Design the sealing end of a vacuum line's CF75 flange, 800 a year, for 10⁻¹³ mbar and baking at 450 °C. All depths count back from the flange's front plane. In front, a 2 mm copper gasket, 91.45 mm across, is squeezed against the port's knife edge, which is 85.2 mm across with its tip 0.65 mm deep and a 20° outer flank; this part must mirror it and take 94 kN. Around it a loose ring of 91.6 mm bore turns by hand and pushes on its back at 12 mm depth, with a flat face from 78.8 to 90.8 mm across and a 0.4 mm corner radius; slid off and held square, the ring sags about 1.2 mm and must go back on by hand. Behind, a 304L tube, 76.2 mm outside and 73.0 mm inside, with ends that pass a 76.5 mm gauge, ends at 6.5 mm depth and must join gas-tight with no crevice toward the vacuum.

I turn it from heavy 304L tube, which is free of casting pores and welds to the line's tube. The socket side is cut first and the knife edge last, gripped on the outside land so that nothing touches the edge. A 0.3 mm radius at the edge's foot suits the tool's nose.

The land is 91.3 mm across, 0.3 mm under the ring's bore. Behind it a 15° taper, 5 mm long, narrows to 88.6 mm. It lifts a sagging ring back on and clears the ring's corner radius. The flat back still meets the ring from 78.8 to 88.6 mm: 94,000 N / 1,290 mm² = 73 MPa.

The socket is 76.6 mm across, 0.1 mm over the gauge, with a 2.5 mm lead-in for a tube end that is still slightly oval. The 74.6 mm bore leaves half the tube's wall standing at the shoulder, as a corner to weld from inside. The crevice then opens to air.

The model, in CadQuery:

```python
"""Insert. Knife edge, land for the ring and tube socket; origin in the flange's front plane."""

from math import radians, tan
import cadquery as cq

RECESS_D = 91.6
KNIFE_D = 85.2
KNIFE_DEPTH = 0.65
OUTER_FLANK = 20  # degrees to the face
INNER_FLANK = 60  # degrees to the face
FLOOR_DEPTH = 1.2
BORE_D = 74.6  # leaves half of the tube's end standing, as the corner that is fused
SHOULDER_DEPTH = 6.5  # the weld seam; its bead is left undrawn
SOCKET_D = 76.6  # takes the sized end of the 3 in tube
SEAT_DEPTH = 12  # the insert's back, on which the loose ring's flat face bears
LEAD_IN = 15  # degrees to the axis, of both tapers at the back
SOCKET_LEAD = 2.5  # draws a tube end that is still oval into the socket
RING_LEAD = 5  # lifts a hanging ring onto a land too short to wedge it
PLAY = 0.3  # in the ring, with room for weld distortion
FOOT_R = 0.3  # at the foot of the knife edge
INSERT_D = RECESS_D - PLAY
FLANK_DEPTH = KNIFE_DEPTH + (INSERT_D - KNIFE_D) / 2 * tan(radians(OUTER_FLANK))
FOOT_D = KNIFE_D - 2 * (FLOOR_DEPTH - KNIFE_DEPTH) / tan(radians(INNER_FLANK))
BACK_D = INSERT_D - 2 * RING_LEAD * tan(radians(LEAD_IN))
MOUTH_D = SOCKET_D + 2 * SOCKET_LEAD * tan(radians(LEAD_IN))

result = (
    cq.Workplane("XZ")
    .polyline(
        [
            (BORE_D / 2, -FLOOR_DEPTH),
            (FOOT_D / 2, -FLOOR_DEPTH),
            (KNIFE_D / 2, -KNIFE_DEPTH),
            (INSERT_D / 2, -FLANK_DEPTH),
            (INSERT_D / 2, RING_LEAD - SEAT_DEPTH),
            (BACK_D / 2, -SEAT_DEPTH),
            (MOUTH_D / 2, -SEAT_DEPTH),
            (SOCKET_D / 2, SOCKET_LEAD - SEAT_DEPTH),
            (SOCKET_D / 2, -SHOULDER_DEPTH),
            (BORE_D / 2, -SHOULDER_DEPTH),
        ]
    )
    .close()
    .revolve(360, (0, 0, 0), (0, 1, 0))
    .edges("%CIRCLE")
    .filter(lambda e: abs(e.radius() - FOOT_D / 2) < 0.001)
    .fillet(FOOT_R)
)
```
